The lid closes a mower's side box and also carries the cutter's height adjustment. Two a year, in sun and dew. Datum: the height screw's axis; z = 0 is the top of the box's walls.

- Box: outside x −48.7 to 87, y ±72; walls 2.5 mm; 9 mm square posts at x −42.7 and 81, y ±66, with 2.8 mm pilots.
- The cutter unit, 13 N, hangs on an M8 screw that rises through the lid. Its end stands at z 15.5, 25.5 or 35.5 at the lowest, middle and highest cut.
- A self-locking wing nut, 10.4 mm high at its core and 40 across the wings, sits on a 1.6 mm washer. It must be full of thread at every height.
- A spring, 19 mm across, pushes the unit down with 8 to 21 N. At the middle cut it spans z −30 to −3.
- The unit's top follows the spring's foot and must stop 10 mm above that position.

I print the lid in ASA, which stands the sun, as a 6 mm plate on the box's outline. Four 3.5 mm screws go into the posts.

The lowest cut decides the nut's seat. On the plate's top face, nut and washer would reach z = 18, while the screw ends at 15.5. A recess 4 mm deep brings the nut's top down to 14, so its locking ring always grips. The recess is 64 mm wide, which leaves 12 mm for fingers beside the wings, and it runs out at the inboard edge.

Under the recess the floor is 5 mm thick, with an 8.4 mm hole for the screw. Until the unit meets its upper stop, the nut presses on it with at most 13 + 21 = 34 N. A round boss, 28 mm across with a 21 mm bore, guides the spring and ends at z = −20, where it is the upper stop. A nut turned on against that stop clamps the floor far harder: 1 N m by hand, beyond the locking ring's drag, gives about 1 / (0.2 × 0.008) = 625 N. Half of that, on a lever of (24.5 − 12.2) / π = 3.9 mm between the middles of boss and washer, bends the floor with 1220 N mm. A strip only as wide as the boss, less the hole, has 19.6 × 5² / 6 = 82 mm³, so the stress is 15 MPa, and ASA bears some 40.

A lip 3 mm deep locates the lid. It stays 0.6 mm clear of the walls and is interrupted at the posts.

The model, in FreeCAD:

```python
"""Box lid. z = 0 is its underside."""

import FreeCAD as App
import Part
from FreeCAD import Vector

UP = Vector(0, 0, 1)
DOWN = Vector(0, 0, -1)
SIDES = (-1, 1)
TAP_CLEAR = 4.0
FRAME_W = 185
SKIN_T = 0.8
SKIN_X = FRAME_W / 2 + SKIN_T
BOX_OUT = 229
BOX_L = 144
BOX_TOP = 261
BOX_WALL = 2.5
BOX_LID_T = 6
SLIDE_X = 142
CUT_TRAVEL = 10
BOX_X0, BOX_X1 = SKIN_X - SLIDE_X, BOX_OUT - SLIDE_X
BOX_POSTS = [(x, s * (BOX_L / 2 - 6)) for x in (BOX_X0 + 6, BOX_X1 - 6) for s in SIDES]
BOX_LIP_PLAY, BOX_LIP_T = 0.6, 2.2  # the lid's locating lip
WELL, WELL_FLOOR = (26, 64, 4), 5  # the recess round the wing nut: reach, width, depth
SPRING, SPRING_L = {"wire": 1.2, "outer": 19, "active_coils": 5, "free_length": 50}, 27
WELL_Z = BOX_TOP + BOX_LID_T - WELL[2]
SPRING_TOP = WELL_Z - WELL_FLOOR


def level(points, z):
    return [Vector(x, y, z) for x, y in points]


def block(x0, x1, y0, y1, z0, z1, r=0):
    """A box, its upright edges rounded to r."""
    box = Part.makeBox(x1 - x0, y1 - y0, z1 - z0, Vector(x0, y0, z0))
    if r:
        upright = [e for e in box.Edges if abs(e.Vertexes[0].Z - e.Vertexes[1].Z) > 0.01]
        box = box.makeFillet(r, upright)
    return box


def boss(point, out, d, height):
    """A round boss that rises from the point."""
    return Part.makeCylinder(d / 2, height, point, out)


def drill(points, out, d, depth):
    """Holes from the points into a face that looks along out."""
    return [Part.makeCylinder(d / 2, depth, p, out * -1) for p in points]


def box_block(inset, z0, z1, r=0):
    return block(BOX_X0 + inset, BOX_X1 - inset, -BOX_L / 2 + inset, BOX_L / 2 - inset, z0, z1, r)


seat, lip = SPRING_TOP - BOX_TOP, BOX_WALL + BOX_LIP_PLAY
seat_point = Vector(0, 0, seat)

lid = box_block(0, 0, BOX_LID_T, 4)
lid = lid.makeChamfer(1, [e for e in lid.Edges if e.CenterOfMass.z > BOX_LID_T - 0.01])

# locating lip
rim = box_block(lip, -3, 0).cut(box_block(lip + BOX_LIP_T, -4, 1))
for x, y in BOX_POSTS:
    rim = rim.cut(block(x - 8, x + 8, y - 8, y + 8, -4, 1))

pad = block(BOX_X0 + BOX_WALL + 1, WELL[0] + 3, -WELL[1] / 2 - 3, WELL[1] / 2 + 3, seat, 0)
lid = lid.multiFuse([rim, pad]).removeSplitter()

# the recess runs out at the inboard edge
lid = lid.cut(block(BOX_X0 - 10, WELL[0], -WELL[1] / 2, WELL[1] / 2, BOX_LID_T - WELL[2], BOX_LID_T + 1, 5))

# spring pocket and upper stop
lid = lid.fuse(boss(seat_point, DOWN, 28, SPRING_L - CUT_TRAVEL)).removeSplitter()
holes = drill([seat_point], UP, SPRING["outer"] + 2, SPRING_L)
holes += drill([seat_point], DOWN, 8.4, WELL_FLOOR)
holes += drill(level(BOX_POSTS, BOX_LID_T), UP, TAP_CLEAR, BOX_LID_T)
for hole in holes:
    lid = lid.cut(hole)

result = lid.removeSplitter()
Part.show(result)
```
